Background: a humanoid robot of 54 kg is hoisted, carried and crowned by what stands on this deck. Datum: the middle of its upper face; x forward, y left, mm.

1. It joins two upright frame plates, whose inner faces lie at x ±47. Their M4 screws come in 4 below the upper face, at y ±42 and ±82.
2. Two M6 eye bolts with 10 mm of thread stand at x = 8, y ±82. The whole robot hangs on them; allow twice its weight for jerks.
3. A handle has M6 threads at x = -34, y ±64, and the neck at x = -6, y ±47. Both are open downward.
4. Sensor cables of up to 4.2 pass down at x = 26, y ±36. Others are taped underneath.
5. 200 a year.

The side screws decide the thickness: an M4 thread in the edge wants metal above and below, so the deck is 8 mm thick. It is milled from 6061 plate, and the threads in its edges, 8.5 mm deep, are cut in a jig.

The eyes stand in line with the outer frame screws, in a part left solid. With twice the weight, each eye pulls 530 N between plates 94 mm apart, which bends the deck with 12 N m. On a strip 27 mm wide, less the eye's 6 mm hole, and 8 thick that is 54 MPa.

Towards the middle four pockets from below leave a skin of 2.5 mm, with ribs of 6 and 8 mm between them. Handle and neck are held by M6 screws from underneath, through plain holes in full thickness, so nothing shows on top. The cables have two 15 mm holes.

The model, in build123d:

```python
"""Top deck. The brief's datum, the middle of the upper face, lies at z = 474 here; x and y are the same."""

from types import SimpleNamespace as Sizes
from build123d import *

SHOULDER_OUT, SHOULDER_UP, SHOULDER_TILT = 155, 430, 25
PITCH = {2.5: 0.45, 3: 0.5, 4: 0.7, 5: 0.8, 6: 1}
CLEAR = {2.5: 2.9, 3: 3.4, 4: 4.5, 5: 5.5, 6: 6.6}
TORSO = Sizes(half=105, inner=47, plate=3, bottom=25, seam=120, top=474, deck=8, side=8, side_top=376, notch=(32, 122), ear=22, corner=6)
SIDE_SCREWS, EDGE_THREAD = (58, 119, 247, 372), (4, 8.5)
DECK_SCREWS = (42, 62, 82)
HANDLE = Sizes(half=78, high=32, bar=13, x=(-44, -24), edge=5)
EYE_AT = (8, 82)
SHOULDER_SCREWS = ((-4, 16), (-4, -16), (-20, 16), (-20, -16))
NECK = Sizes(lean=18, half=11, edge=6, top=578, foot=(-6, 47), head=(28, 9), grip=8, cable=(26, 36))
PLANES = {"X": Plane.YZ, "Y": Plane.XZ, "Z": Plane.XY}
X = Vector(1, 0, 0)
FAR = 500  # through all


def pair(x, y):
    return [(x, y), (x, -y)]


def facing(point, z_dir, x_dir=None):
    return Plane(origin=point, z_dir=z_dir, x_dir=x_dir).location


def disc(radius, at=(0, 0)):
    with BuildSketch() as sketch:
        with Locations(at):
            Circle(radius)
    return sketch.sketch


def box(x0, x1, y0, y1, radius=0):
    with BuildSketch() as sketch:
        with Locations(((x0 + x1) / 2, (y0 + y1) / 2)):
            RectangleRounded(abs(x1 - x0), abs(y1 - y0), radius) if radius else Rectangle(abs(x1 - x0), abs(y1 - y0))
    return sketch.sketch


def upward(sketch):
    return Sketch([face if face.normal_at().Z > 0 else -face for face in sketch.faces()])


def polygon(points, radius=0):
    """A polygon whose corners are rounded by their third number, or all by one radius."""
    with BuildSketch() as sketch:
        Polygon(*[p[:2] for p in points], align=None)
        for p in points:
            if r := p[2] if len(p) > 2 else radius:
                fillet(sketch.vertices().sort_by_distance((*p[:2], 0))[0], r)
    return upward(sketch.sketch)


def pad(sketch, axis, a, b, mode=Mode.ADD, draft=0):
    """Extrudes a sketch along an axis from a to b; with draft it narrows toward b."""
    plane = PLANES[axis]
    way = sum(plane.z_dir)
    return extrude(plane.offset(way * a) * sketch, way * (b - a), dir=plane.z_dir, taper=draft, mode=mode)


def pocket(sketch, axis, a=-FAR, b=FAR):
    pad(sketch, axis, a, b, Mode.SUBTRACT)


def chamfered(profile):
    """A profile of (diameter, z), in which a third number chamfers that corner."""
    points = [Vector(p[0] / 2, p[1]) for p in profile]
    outline = []
    for k, p in enumerate(points):
        ends = (points[k - 1], points[(k + 1) % len(points)])
        outline += [p + (q - p).normalized() * profile[k][2] for q in ends] if len(profile[k]) > 2 else [p]
    return [(round(2 * p.X, 6), round(p.Y, 6)) for p in outline]


def turned(profile, at=Location(), mode=Mode.ADD):
    """Revolves a profile about z."""
    return revolve(at * (Plane.XZ * polygon([(d / 2, z) for d, z in chamfered(profile)])), Axis.Z.located(at), mode=mode)


def holes(places, steps):
    """Stepped holes: each step is (diameter, depth), along the z of each place."""
    profile, z = [(0, 0)], 0
    for d, depth in steps:
        profile += [(d, z), (d, depth)]
        z = depth
    with BuildPart() as drill:
        turned([*profile, (0, z)])
    add([place * drill.part for place in places], mode=Mode.SUBTRACT)


def tapped(size, depth):
    """The steps of a blind thread with room under the tap."""
    return [(size, depth), (size - PITCH[size], depth + 3 * PITCH[size])]


def pattern(points, z=0, way=1, frame=Location()):
    """Places on a face square to z, looking along +z or -z."""
    return [frame * Pos(*p, z) * Rot(0 if way > 0 else 180, 0, 0) for p in points]


def ahead(points, x, way):
    """Places (y, z) on a face square to X."""
    return [facing((x, y, z), X * way) for y, z in points]


SHOULDER = Pos(0, SHOULDER_OUT, SHOULDER_UP) * Rot(SHOULDER_TILT, 0, 0)


def on_ear(along, up):
    """(y, z) of a point on the frame plate's ear, from the shoulder's mounting face."""
    return tuple((SHOULDER * Pos(0, along, up)).position)[1:]


def both_sides(points):
    return [(side * p[0], *p[1:]) for p in points for side in (1, -1)]


def frame_screws():
    """(y, z) of the screws through a frame plate, by what they hold."""
    t = TORSO
    return {"base": both_sides([(y, t.bottom + t.deck / 2) for y in DECK_SCREWS]), "top": both_sides([(y, t.top - t.deck / 2) for y in DECK_SCREWS[::2]]),
            "sides": both_sides([(t.half - t.side / 2, z) for z in SIDE_SCREWS]), "shoulders": both_sides([on_ear(*p) for p in SHOULDER_SCREWS])}


def edge_places(points):
    """Places in both edges that lie against the frame plates."""
    return ahead(points, TORSO.inner, -1) + ahead(points, -TORSO.inner, 1)


def handle_screws():
    return pair(sum(HANDLE.x) / 2, HANDLE.half - 14)


t = TORSO
under = t.top - t.deck
with BuildPart() as deck:
    pad(box(-t.inner, t.inner, 6 - t.half, t.half - 6), "Z", under, t.top)
    for side in (1, -1):
        pocket(box(4, 33, side * 4, side * 72, 8) + box(-32, -2, side * 4, side * 36, 8), "Z", under, t.top - 2.5)
        pocket(disc(7.5, (NECK.cable[0], side * NECK.cable[1])) + disc(3, (EYE_AT[0], side * EYE_AT[1])), "Z")
    holes(pattern(handle_screws() + pair(*NECK.foot), under), [(CLEAR[6], t.deck)])
    holes(edge_places(frame_screws()["top"]), tapped(*EDGE_THREAD))

result = deck.part
```
